Under the deck of a bench dispenser, six flat glass flasks stand in a row, and this part keeps them upright and lets them be moved together. Each flask is 30 x 53 mm with 12 mm corners, 132 mm high with its cap, and weighs about 175 g full. The deck's underside is 162 mm above the bench. Flexible hoses come down to the flasks from holes 35 mm apart. Front to back there are 83 mm between the front legs and the place of the cup, and the whole row is slid in from the side on the bench. The machine may take up 300 mm of width. Flasks are lifted in and out by hand, often wet. Ten a year are needed.

The flasks are tall and only 30 mm thick, so they tip easily when they stand alone. I print one tray in PETG, on its floor; it stands up to wet flasks, and ten a year don't pay for a forming tool.

The tray is 28 mm high with a 3 mm floor, so each flask stands 25 mm deep. The pockets are 32 x 55 mm, which leaves 1 mm all round, and their mouths have a 1 mm chamfer to guide the glass in. At a pitch of 37 mm, 5 mm of wall stays between flasks. That is close enough to the hoses' 35 mm for them to bend across.

Outside it measures 230 x 73 mm, 10 mm less than the gap between legs and cup, so it slides in freely. The caps reach 135 mm and pass under the deck with 27 mm to spare.

Turned by 45° for printing, it takes a square of 214 mm on the bed instead of a length of 230.

The part in CadQuery (millimetres):

```python
"""Tray."""

import cadquery as cq

CHANNELS = 6
TRAY_L = 230
TRAY_W = 73
TRAY_H = 28
TRAY_FLOOR = 3
POCKET_EDGE = 1  # chamfer round each pocket's mouth
TRAY_SKEW = 45  # it is drawn as it is printed, across the bed's diagonal
FLASK_PITCH = 37
FLASK_T = 30
FLASK_W = 53
FLASK_R = 12
FLASK_PLAY = 1
POCKET_X = [FLASK_PITCH * (i - (CHANNELS - 1) / 2) for i in range(CHANNELS)]

pockets = (
    cq.Workplane("XY", origin=(0, 0, TRAY_FLOOR))
    .pushPoints([(x, 0) for x in POCKET_X])
    .rect(FLASK_T + 2 * FLASK_PLAY, FLASK_W + 2 * FLASK_PLAY)
    .extrude(TRAY_H)
    .edges("|Z")
    .fillet(FLASK_R - 2)
)

tray = (
    cq.Workplane("XY")
    .rect(TRAY_L, TRAY_W)
    .extrude(TRAY_H)
    .edges("|Z")
    .fillet(1)
    .cut(pockets)
    .faces(">Z")
    .edges(
        cq.selectors.BoxSelector(
            (-TRAY_L / 2 + 2, -TRAY_W / 2 + 2, TRAY_H - 1),
            (TRAY_L / 2 - 2, TRAY_W / 2 - 2, TRAY_H + 1),
        )
    )
    .chamfer(POCKET_EDGE)
)

result = tray.rotate((0, 0, 0), (0, 0, 1), TRAY_SKEW)
```
